Two of a parachute's four lines pull on the port side of a drone. This part takes them to two plywood walls, 392 mm apart.

From the front wall's rear face (y), the midplane (x) and the middle of the front bolts (z):
- M5 bolts at x = 80: front pair at z = ±9, rear pair at z = −14 and −32.
- Shackles with 4 mm pins, 8 mm wide inside, centred on x = 92.5, at y = 27, z = 18 and y = 322, z = −1.
- A 10 mm cross bar ends at x = 91, y = 276, z = −8, and takes an M5 screw from outside.
- The parachute pack reaches x = 87 from y = 63 to 261.
- Opening load: 1,100 N on the front shackle, 30° above straight aft; then 550 N on each shackle, nearly upright.
- Damp sea air; 60 a year.

The shackles ask for a thin upright plate and the walls for flat feet, so one folded strip does both. I laser-cut it from 3 mm 5052-H32, which folds without cracking and stands sea air, and turn 24 mm feet inward at a 4 mm inside radius. The web's inner face lies at x = 91, 4 mm clear of the pack.

At the front eye, 16 mm across with a 4.5 mm hole, 1,100 N presses the pin with 1,100 / (4 × 3) = 92 MPa. Between the walls the web is 26 mm deep. The two upright pulls bend it with 33.2 N m, or 98 MPa.

The feet work hardest. If they share the 957 N aft pull, each sees 479 N × 12.5 mm. Across the two bolt holes 37.5 mm³ remain, which gives 160 MPa, against a yield of about 190. That is why they widen to 36 mm.

The model, in CadQuery:

```python
"""Port bridle rail. x runs to port from the midplane, y aft and z up; the front wall's rear face lies at y = 968, and the middle of the front bolts at z = 166."""

import cadquery as cq

THICK_PLY = 6
M4_CLEAR = 4.5
M5_CLEAR = 5.5

HOOK_FRAME_BACK = 962 + THICK_PLY
REAR_FRAME_Y = 1360
RAIL_X, RAIL, RAIL_DEPTH, RAIL_Z, RAIL_BEND = 91, 3, 26, (166, 143), 4
RAIL_FOOT, RAIL_BOLT_X, RAIL_BOLTS = (24, 36), 80, 18
BRIDLE_EYES = ((995, 184), (1290, 165))
EYE_R = 8
CROSS_BAR_AT = (1244, 158)


def rail_outline():
    """The side view, with an eye for each shackle and a boss for the cross bar."""
    start, stop = HOOK_FRAME_BACK, REAR_FRAME_Y
    width = 2 * RAIL_X
    steps = [
        (start, RAIL_Z[0], RAIL_FOOT[1]),
        (start + 12, RAIL_Z[0], RAIL_FOOT[1]),
        (start + 30, RAIL_Z[0] - 1, RAIL_DEPTH),
        (stop - 30, RAIL_Z[1] + 1, RAIL_DEPTH),
        (stop - 12, RAIL_Z[1], RAIL_FOOT[1]),
        (stop, RAIL_Z[1], RAIL_FOOT[1]),
    ]
    lower = [(y, z - depth / 2) for y, z, depth in steps]
    upper = [(y, z + depth / 2) for y, z, depth in reversed(steps)]
    outline = cq.Workplane("YZ").polyline(lower + upper).close().extrude(width)

    web = [(-2 * EYE_R, -2 * EYE_R), (2 * EYE_R, -2 * EYE_R), (0.8 * EYE_R, EYE_R / 2), (-0.8 * EYE_R, EYE_R / 2)]
    for (y, z), d in (*((eye, M4_CLEAR) for eye in BRIDLE_EYES), (CROSS_BAR_AT, M5_CLEAR)):
        plane = cq.Plane.named("YZ", origin=(0, y, z))
        outline = (
            outline
            .union(cq.Workplane(plane).circle(EYE_R).extrude(width))
            .union(cq.Workplane(plane).polyline(web).close().extrude(width))
            .cut(cq.Workplane(plane).circle(d / 2).extrude(width))
        )
    return outline


def make_port_bridle_rail():
    """Its two feet are folded inward and bolted to the front wall (HOOK_FRAME_BACK) and the rear wall (REAR_FRAME_Y)."""
    length, middle = REAR_FRAME_Y - HOOK_FRAME_BACK, (HOOK_FRAME_BACK + REAR_FRAME_Y) / 2
    base = cq.Workplane("XY", origin=(RAIL_X + RAIL - RAIL_FOOT[0], middle, 0))
    inside = (
        base.box(RAIL_FOOT[0] - RAIL, length - 2 * RAIL, 240, centered=(False, True, False))
        .edges("|Z and >X")
        .fillet(RAIL_BEND)
    )
    rail = (
        base.box(RAIL_FOOT[0], length, 240, centered=(False, True, False))
        .edges("|Z and >X")
        .fillet(RAIL_BEND + RAIL)
        .cut(inside)
        .intersect(rail_outline())
    )
    for y, z in zip((HOOK_FRAME_BACK, REAR_FRAME_Y), RAIL_Z):
        bolts = (
            cq.Workplane("XZ", origin=(RAIL_BOLT_X, y, z))
            .pushPoints([(0, RAIL_BOLTS / 2), (0, -RAIL_BOLTS / 2)])
            .circle(M5_CLEAR / 2)
            .extrude(1.5 * RAIL, both=True)
        )
        rail = rail.cut(bolts)
    return rail


result = make_port_bridle_rail()
```
